A memory card socket with a bare steel case is mounted upside down over a live circuit board in a small toy aircraft. The two must never make contact, even if the toy is dropped.

From the centre of the socket's underside, z up:

- The underside is flat, 12.6 mm along x and 13 mm along y.
- At x 6.3 mm the socket's mouth begins, and flares to below the underside.
- The board's top face is at z −1.4 mm.
- Foam pads, 1.5 mm thick when free, stand on the board and carry the socket through this part, so it must bond to the steel and give the pads a surface to stick to.
- Supply is a single lithium cell, 4.2 V at most.
- Quantity: 300,000 a year.

At 4.2 V almost any plastic insulates; what matters is that a solder point doesn't pierce it. PET film is tough for its thickness, and 0.1 mm leaves 1.3 mm for the pads, which squeezes them by 0.2 mm.

The film measures 12.4 × 12.8 mm, 0.1 mm short of the socket on every side. It can't stick out past the case, and it ends before the mouth, whose flare would otherwise lift its edge. Adhesive on the upper face holds it to the steel, and the pads bring their own.

It is die cut from self-adhesive film, with 0.5 mm corner radii so that no sharp corner starts to peel. The flared mouth itself stays bare, so the board must have no exposed live parts beneath it.

CAD program (FreeCAD, mm):

```python
"""Insulating film; z = 0 is its lower face, 0.1 below the socket's underside."""

import FreeCAD as App
import Part
from FreeCAD import Vector

FILM_T = 0.1
RECORDER_L = 12.6
RECORDER_W = 13
PAD_CORNER = 0.5
FILM = (RECORDER_L - 0.2, RECORDER_W - 0.2)
size = FILM
thickness = FILM_T

pad = Part.makeBox(size[0], size[1], thickness, Vector(-size[0] / 2, -size[1] / 2, 0))
corners = [
    e for e in pad.Edges
    if abs(e.Vertexes[0].X - e.Vertexes[1].X) < 1e-6
    and abs(e.Vertexes[0].Y - e.Vertexes[1].Y) < 1e-6
]
pad = pad.makeFillet(PAD_CORNER, corners)

result = pad
Part.show(result)
```
